- Job: guide and carry the slide-in battery of a small quadcopter, above its electronics, and hold the plug that the battery slides onto.
- Datum: x from the craft's centreline, y rearward, z up from the ground.
- Battery: about 110 g, underside at z 31, top at 54.7, front face at y -22.5. It is 34.4 mm wide at the bottom and 34.8 at z 53.7, and enters from the rear.
- Its side latches swing between y 23 and 52, above z 45.7.
- Plug: 16 x 5.6 mm, centred at x -6.3, z 50.7. A flange stands out 0.9 at each side, from y -25 to -24.2, and takes the push and pull of the battery, about 20 N.
- Support: four bosses with 1.35 mm pilot bores, tops at z 27.8, at (±13, 13) and (±7, 55.2); two ribs at y -20, tops at z 29.8.
- The shell's walls stand 20 mm from the centreline. Two upright screw channels stand further in, round (±18.7, -28), with a radius of 3.2 mm at z 29.8 and tops at z 45.6.
- 50,000 a year, indoors of a dry body.

The battery needs a floor, two guides and a firm end wall, so I make one open tray in ABS, injection moulded and pulled straight up and down.

The deck is 1.2 mm thick with its top at z 31. The side walls leave about 0.4 mm a side round the battery. They stop at z 44, below the latches, and slope down to the deck behind y 42. Only the front wall, with its corners, rises to z 54.7, because it carries the plug.

Two cheeks thicken that wall beside the plug. Their slots are open at the top, so the plug drops in, and they grip its flange with 0.05 mm of play fore and aft at its foot and, through the draft, 0.12 at its top. Glue keeps the plug from lifting. The battery's push and pull both end there.

The cheeks' outer front corners have a radius of 1.5 mm, so the foot of the cheek at x -15.1 clears the shell's screw channel by 0.27 mm. The 0.9 mm of their other corners would leave only 0.03 there, less than mouldings vary.

Four cups reach down to the bosses. They sink the heads of 1.7 mm screws about 0.6 mm under the deck, clear of the sliding battery. Four windows, 24 mm wide, open the deck.

CAD program (FreeCAD, mm):

```python
"""Frame."""

import math
import FreeCAD as App
import Part
from FreeCAD import Vector

DRAFT = 1
RIB_DRAFT = 0.7
LEAST_DRAFT = 0.55
SKIN = 1.2
PLAY = 0.1
SCREW_HOLE = 1.9
HEAD_ROOM = 3.6
WELL_D = 5.8
CORNER_R = SKIN / 2
DECK, FRAME_HALF, FRAME_FRONT, FRAME_WALL_TOP, FRAME_CUP = 31, 18.9, -24, 44, 2
FRAME_SCREWS = [(13, 13), (7, 55.2)]
PACK_HALF, PACK_FRONT, PACK_RIM, PACK_WALL = 17.4, -22.5, 53.7, 1
PLUG_W = 16
PLUG_H = 5.6
PLUG_X = -6.3
PLUG_Z = 50.7
PLUG_FLANGE = (0.9, -25, -24.2)


def tan(degrees):
    return math.tan(math.radians(degrees))


def flipped(corners):
    return [(-c[0], *c[1:]) for c in reversed(corners)]


def both(half):
    """A whole outline from its half on the +x side."""
    return half + flipped([c for c in half if c[0]])


def pairs(spots):
    return [(side * x, y) for x, y in spots for side in (1, -1)]


def oblong(x0, x1, y0, y1, r):
    return [(x0, y0, r), (x1, y0, r), (x1, y1, r), (x0, y1, r)]


def grown(corners, by):
    """The corners (x, y, radius) of an outline, moved outward."""
    spots = [Vector(x, y, 0) for x, y, _ in corners]
    hand = math.copysign(1, sum(a.cross(b).z for a, b in zip(spots, spots[1:] + spots[:1])))
    out = []
    for before, here, after, (_, _, radius) in zip(spots[-1:] + spots, spots, spots[1:] + spots[:1], corners):
        u, v = (here - before).normalize(), (after - here).normalize()
        moved = here + Vector(u.y + v.y, -u.x - v.x, 0) * (hand * by / (1 + u.dot(v)))
        out.append((moved.x, moved.y, radius and max(radius + by * hand * math.copysign(1, u.cross(v).z), 0.3)))
    return out


def outline(corners, z=0, grow=0):
    """A closed wire of lines and corner arcs."""
    corners = grown(corners, grow)
    spots, ends = [Vector(x, y, z) for x, y, _ in corners], []
    for before, here, after, (_, _, radius) in zip(spots[-1:] + spots, spots, spots[1:] + spots[:1], corners):
        if not radius:
            ends.append((here,))
            continue
        u, v = (before - here).normalize(), (after - here).normalize()
        half = u.getAngle(v) / 2
        run = radius / math.tan(half)
        middle = here + (u + v).normalize() * (radius / math.sin(half) - radius)
        ends.append((here + u * run, middle, here + v * run))
    edges = []
    for corner, following in zip(ends, ends[1:] + ends[:1]):
        if len(corner) == 3:
            edges.append(Part.Arc(*corner).toShape())
        if (corner[-1] - following[0]).Length > 1e-6:
            edges.append(Part.LineSegment(corner[-1], following[0]).toShape())
    return Part.Wire(edges)


def prism(corners, z0, z1, draft=0):
    """The outline at z0, drawn to z1 and narrowing by the draft on its way."""
    if draft:
        return Part.makeLoft([outline(corners, z0), outline(corners, z1, -abs(z1 - z0) * tan(draft))], True, True)
    return Part.Face(outline(corners, z0)).extrude(Vector(0, 0, z1 - z0))


def block(x0, x1, y0, y1, z0, z1, draft=0, r=0):
    return prism(oblong(x0, x1, y0, y1, r), z0, z1, draft)


def post(x, y, d, z0, z1, draft=0):
    """A round pin of diameter d at z0, narrowing toward z1."""
    height = abs(z1 - z0)
    base, along = Vector(x, y, z0), Vector(0, 0, z1 - z0)
    if draft:
        return Part.makeCone(d / 2, d / 2 - height * tan(draft), height, base, along)
    return Part.makeCylinder(d / 2, height, base, along)


PACK_TOP = PACK_RIM + PACK_WALL

under, inner = DECK - SKIN, PACK_HALF + 0.2
plan = both([(FRAME_HALF, FRAME_FRONT, 1), (FRAME_HALF, 52, 2), (14.5, 58, 6), (0, 61, 40)])

tunnel = block(-inner, inner, PACK_FRONT - 0.2, 70, DECK, 60, -LEAST_DRAFT, 2 * CORNER_R)
tunnel = tunnel.makeFillet(CORNER_R, [e for e in tunnel.Edges if e.CenterOfMass.z < DECK + 0.01])

frame = prism(plan, under, PACK_TOP, LEAST_DRAFT)
frame = frame.cut(tunnel).removeSplitter()

side = [(FRAME_FRONT + 4, 60), (FRAME_FRONT + 12, FRAME_WALL_TOP), (42, FRAME_WALL_TOP), (48, DECK), (70, DECK), (70, 60)]
side_wire = Part.makePolygon([Vector(-25, y, z) for y, z in side + side[:1]])
frame = frame.cut(Part.Face(side_wire).extrude(Vector(50, 0, 0))).removeSplitter()

cheeks = [PLUG_X + side * (PLUG_W / 2 + 0.8) for side in (1, -1)]
frame = frame.fuse([
    prism([(x - 1.3, FRAME_FRONT - 2.3, left), (x + 1.3, FRAME_FRONT - 2.3, right),
           (x + 1.3, FRAME_FRONT + 1.2, 0.9), (x - 1.3, FRAME_FRONT + 1.2, 0.9)], under, PACK_TOP, LEAST_DRAFT)
    for x, left, right in zip(cheeks, (0.9, 1.5), (1.5, 0.9))  # rounder at the outer front corners, to clear the shell's screw channel
]).removeSplitter()

frame = frame.cut(block(PLUG_X - PLUG_W / 2 - PLUG_FLANGE[0] - PLAY / 2, PLUG_X + PLUG_W / 2 + PLUG_FLANGE[0] + PLAY / 2,
                        PLUG_FLANGE[1] - PLAY / 2, PLUG_FLANGE[2] + PLAY / 2, PLUG_Z - PLUG_H / 2, 60, -RIB_DRAFT)).removeSplitter()
frame = frame.cut(block(PLUG_X - PLUG_W / 2 - PLAY / 2, PLUG_X + PLUG_W / 2 + PLAY / 2,
                        -30, -20, PLUG_Z - PLUG_H / 2, 60, -RIB_DRAFT)).removeSplitter()
frame = frame.cut([block(-12, 12, y0, y1, under - 1, DECK + 1, r=3) for y0, y1 in ((-18, -7), (-4, 7), (19, 32), (35, 48))])

frame = frame.fuse([post(x, y, WELL_D, under + 0.5, under - FRAME_CUP, DRAFT) for x, y in pairs(FRAME_SCREWS)]).removeSplitter()
frame = frame.cut([post(x, y, HEAD_ROOM, under - FRAME_CUP + SKIN, DECK + 1, -DRAFT) for x, y in pairs(FRAME_SCREWS)])
frame = frame.cut([post(x, y, SCREW_HOLE, under - 3, DECK) for x, y in pairs(FRAME_SCREWS)])

result = frame.removeSplitter()
Part.show(result)
```
